The robot's head has a white rear shell and a smoked visor over a face display. What is missing is the dark piece between them: it frames the face and forms the top of the head. 100 a year.

Datum: the centre of the face plane, which leans back 6 degrees.

- The visor, a formed shell with a 2.5 mm wall, is fixed on the face plane and follows the head's outline, about 180 mm wide there.
- The display, 116 × 186 with 44 mm corners, lies 7.5 mm behind the plane, centred 1 mm up.
- The white shell has a 2.5 mm wall. It begins 7 mm behind the plane and ends 93 mm above the datum, and a 20 mm radius joins these two edges. It has four 5.8 mm holes facing forward, at ±72 sideways and ±55 up, and two 3.4 mm screw holes at its back, ±16 sideways, 82 up, about 200 mm behind.

The piece comes off from the front for service. Its outside must run flush with the shell's.

It is a freeform skin with pegs, lugs and a lip, at a volume that pays for no mould, so it is printed in tough resin, sanded and painted dark.

Over the head it is a 2.5 mm shell. Round the face it becomes a plate, 7 mm thick under the visor's edge and 9 mm inside it, which is stiff enough to carry the visor. Its window is 108 × 178, so it covers the display's edge by 4 mm all round. The extra 2 mm are a lip in front of the plane, which reaches in to the window. It sits inside the visor's wall with 1 mm of room, so it only guides the visor: for gluing, the visor's outside is lined up with the crown's and taped.

Four pegs, 5 mm thick and 8 long, enter the shell's holes. The 0.4 mm of play a side allows for crown and shell shrinking differently. At the back two lugs grow down from the crown and hang inside the shell, where two 2.9 mm tapping screws from behind hold them. With these out, the crown comes forward off its pegs, and no screw shows from the front.

CAD program (CadQuery, mm):

```python
"""Crown. The dark crown and the frame of the face.

The robot faces -x, z is up, and the origin is on the floor under its base. The brief's datum lies at (-118, 0, 1430).
"""

import math
import cadquery as cq

SIDES = (-1, 1)  # left, right
SEAM = 0.1
HEAD_WALL = 2.5
HEAD_ROWS = [(1303, -130, -92, 20, -112, 2.2, 2), (1307, -140, -62, 42, -104, 2.4, 2), (1318, -150, -18, 63, -94, 2.6, 2), (1340, -157, 27, 80, -82, 2.7, 2.1),
             (1380, -163, 67, 93, -68, 2.7, 2.2), (1425, -166, 93, 98, -60, 2.7, 2.2), (1465, -165, 98, 98, -55, 2.7, 2.2), (1497, -158, 92, 93, -52, 2.7, 2.3),
             (1522, -144, 74, 81, -50, 2.6, 2.3), (1541, -122, 44, 61, -49, 2.4, 2.2), (1552, -94, 6, 37, -48, 2.2, 2.1), (1557, -62, -34, 10, -48, 2, 2)]
FACE_X, FACE_Z, FACE_LEAN = -118, 1430, 6  # plane of the visor's rim
CROWN_Z, CROWN_BAND, CROWN_CORNER = 1523, 7, 20
PILOT = {2.2: 1.7, 2.9: 2.3}
FACE_WINDOW = (108, 178, 42)
FACE_DISPLAY_Y = 1
CROWN_PEGS, PEG, CROWN_SCREW_AT, CROWN_LUG = (72, 55), (5, 8), (16, 1512), (58, 12, 1503, 1534)  # the lugs' front, width, foot and top


def sin(angle):
    return math.sin(math.radians(angle))


def cos(angle):
    return math.cos(math.radians(angle))


def tan(angle):
    return math.tan(math.radians(angle))


# x to the right as one faces it, y up, z out
FACE = cq.Plane(origin=(FACE_X, 0, FACE_Z), xDir=(0, -1, 0), normal=(-cos(FACE_LEAN), 0, sin(FACE_LEAN)))


def slab(start, end):
    """All that lies between these two distances in front of the visor's rim."""
    return cq.Workplane(FACE).workplane(offset=start).rect(600, 600).extrude(end - start)


def seats_on(body, points):
    """A body's tangent planes where lines from these inner points leave it toward the back."""
    side_face = body.faces("not %PLANE").val()
    seats = []
    for x, y, z in points:
        ray = cq.Edge.makeLine(cq.Vector(x, y, z), cq.Vector(x + 200, y, z))
        spot = max(ray.intersect(body.val()).Vertices(), key=lambda v: v.X).Center()
        seats.append(cq.Plane(origin=spot, normal=side_face.normalAt(spot)))
    return seats


def eased(rows, count):
    """So many rows on curves that pass through the given ones and never overshoot them."""
    steps = [math.hypot(b[0] - a[0], max(abs(v - u) for u, v in zip(a[1:], b[1:]))) for a, b in zip(rows, rows[1:])]
    rates = [[(v - u) / h for u, v in zip(a, b)] for a, b, h in zip(rows, rows[1:], steps)]
    slopes = [rates[0], *([2 * p * q / (p + q) if p * q > 0 else 0 for p, q in zip(a, b)] for a, b in zip(rates, rates[1:])), rates[-1]]
    out = []
    for i in range(count):
        s, k = sum(steps) * i / (count - 1), 0
        while k < len(steps) - 1 and s > steps[k]:
            s, k = s - steps[k], k + 1
        t, h = s / steps[k], steps[k]
        out.append([(1 + 2 * t) * (1 - t) ** 2 * a + t * (1 - t) ** 2 * h * p + t * t * (3 - 2 * t) * b + t * t * (t - 1) * h * q
                    for a, b, p, q in zip(rows[k], rows[k + 1], slopes[k], slopes[k + 1])])
    return out


def oval(row, angle):
    """A point of a body's section, so many degrees round from its back."""
    z, front, back, half, widest, n_front, n_back = row
    c, s = cos(angle), sin(angle)
    depth, n = (back - widest, n_back) if c > 0 else (widest - front, n_front)
    r = (abs(c) ** n + abs(s) ** n) ** (-1 / n)
    return cq.Vector(widest + depth * r * c, half * r * s, z)


def section(row, points=32):
    return [oval(row, 360 * k / points) for k in range(points)]


def inset(rings, wall):
    """The same sections, one wall thickness further in; the first and the last stay flat."""
    out = []
    for i, ring in enumerate(rings):
        below, above = rings[max(i - 1, 0)], rings[min(i + 1, len(rings) - 1)]
        along = [(ring[(k + 1) % len(ring)] - p).normalized() + (p - ring[k - 1]).normalized() for k, p in enumerate(ring)]
        moves = [way.cross(above[k] - below[k]).normalized() * -wall for k, way in enumerate(along)]
        if i in (0, len(rings) - 1):
            up = along[0].cross(along[len(ring) // 4]).normalized()
            mean = sum(move.dot(up) for move in moves) / len(moves)
            moves = [move + up * (mean - move.dot(up)) for move in moves]
        out.append([p + move for p, move in zip(ring, moves)])
    return out


def skin(rings, wall=0):
    """A smooth solid through the sections; with a wall, the room inside it."""
    middle, knots = rings[len(rings) // 2], [0]
    for a, b in zip(middle, middle[1:] + middle[:1]):
        knots.append(knots[-1] + (b - a).Length)
    wires = [cq.Wire.assembleEdges([cq.Edge.makeSpline(ring, periodic=True, parameters=knots)])
             for ring in (inset(rings, wall) if wall else rings)]
    return cq.Workplane(obj=cq.Solid.makeLoft(wires))


def head_body(wall=0):
    return skin([section(row) for row in eased(HEAD_ROWS, 28)], wall)


def white_zone():
    """All that lies behind the crown's band and under the crown, seen from the side."""
    low, band = FACE.toWorldCoords((0, -150, -CROWN_BAND)), FACE.toWorldCoords((0, 0, -CROWN_BAND))
    top = (band.x + (CROWN_Z - band.z) * tan(FACE_LEAN), CROWN_Z)
    start = (low.x, low.z)
    outline = cq.Sketch().polygon([start, (150, low.z), (150, CROWN_Z), top, start]).vertices().fillet(CROWN_CORNER)
    return cq.Workplane("XZ").placeSketch(outline).extrude(120, both=True)


head = head_body()
room = head_body(HEAD_WALL).intersect(slab(-300, -CROWN_BAND))
lip = head_body(HEAD_WALL + 1).intersect(slab(0, 2))  # guides the visor, with 1 mm of room

crown = head.intersect(slab(-300, 0)).cut(room).cut(white_zone()).union(lip)

front, width, foot, top = CROWN_LUG
for low, wall in ((CROWN_Z + 1, 1), (foot, HEAD_WALL + SEAM)):  # they grow from the crown and hang inside the shell, for two screws from behind
    lugs = (
        cq.Workplane("XY", origin=(front, 0, low))
        .pushPoints([(0, side * CROWN_SCREW_AT[0]) for side in SIDES])
        .box(40, width, top - low, centered=(False, True, False))
        .intersect(head_body(wall))
    )
    crown = crown.union(lugs)

window_width, window_height, window_corner = FACE_WINDOW
window = cq.Sketch().rect(window_width, window_height).vertices().fillet(window_corner)
crown = crown.cut(
    cq.Workplane(FACE).center(0, FACE_DISPLAY_Y).placeSketch(window).extrude(CROWN_BAND + 1, both=True)
)

pegs = (
    cq.Workplane(FACE)
    .workplane(offset=-CROWN_BAND)
    .rect(2 * CROWN_PEGS[0], 2 * CROWN_PEGS[1], forConstruction=True)
    .vertices()
    .circle(PEG[0] / 2)
    .extrude(-PEG[1])
)
crown = crown.union(pegs)

for seat in seats_on(head, [(0, side * CROWN_SCREW_AT[0], CROWN_SCREW_AT[1]) for side in SIDES]):
    crown = crown.cut(cq.Workplane(seat).circle(PILOT[2.9] / 2).extrude(-11))

result = crown
```
